The signal of a pH electrode comes through glass of very high resistance, so any bare length of its inner wire picks up mains hum. This part surrounds the place where that wire is soldered to the lead.

Heights are from the top of the electrode's glass stem.
- The stem is 5 mm across. The bare wire leaves it at 0 and meets the 3 mm lead at 3 mm.
- The part is put on after soldering, by sliding it down the lead. It must then sit firmly on the stem.
- It is connected to the lead's braid by a soldered wire.
- Two other conductors pass alongside. The nearer comes to 3.35 mm from the axis and must not be touched. From 7 mm below the stem's top downward both are thicker and come to 3 mm from the axis, so the part must end above that.
- The housing's ceiling begins to close in at 7 mm.
- Everything is potted in resin afterwards, so there is no load and no moisture. 5 to 60 °C.
- 5,000 a year.

A closed metal sleeve round the joint, tied to the braid, keeps hum off the bare wire. It must solder easily and slip over the lead, so I saw it from copper tube. Stock tube needs no tool, and tumbling takes off the burrs that could cut the lead.

The tube is 6 mm outside with a 0.4 mm wall. Its 5.2 mm bore leaves 0.1 mm round the stem for glue, and passes the 3 mm lead freely. Outside, 0.35 mm remains to the nearest conductor, which the resin then fills.

It is 10 mm long. Six millimetres sit on the stem, which holds it straight while the glue sets and ends 1 mm above the thicker part of the conductors. The other four cover the 3 mm of bare wire and overlap the lead by 1 mm, so no part of the wire looks out. The top stays 3 mm below the point where the housing closes in.

The model, in CadQuery:

```python
"""Screen. z runs up the stem's axis from 33 mm below the top of the stem."""

import cadquery as cq

STEM_TOP = 33
SCREEN, SCREEN_Z = (6, 0.4), (STEM_TOP - 6, STEM_TOP + 4)


def tube(d, wall, z0, z1):
    return (
        cq.Workplane("XY", origin=(0, 0, z0))
        .circle(d / 2)
        .circle(d / 2 - wall)
        .extrude(z1 - z0)
    )


result = tube(*SCREEN, *SCREEN_Z)
```
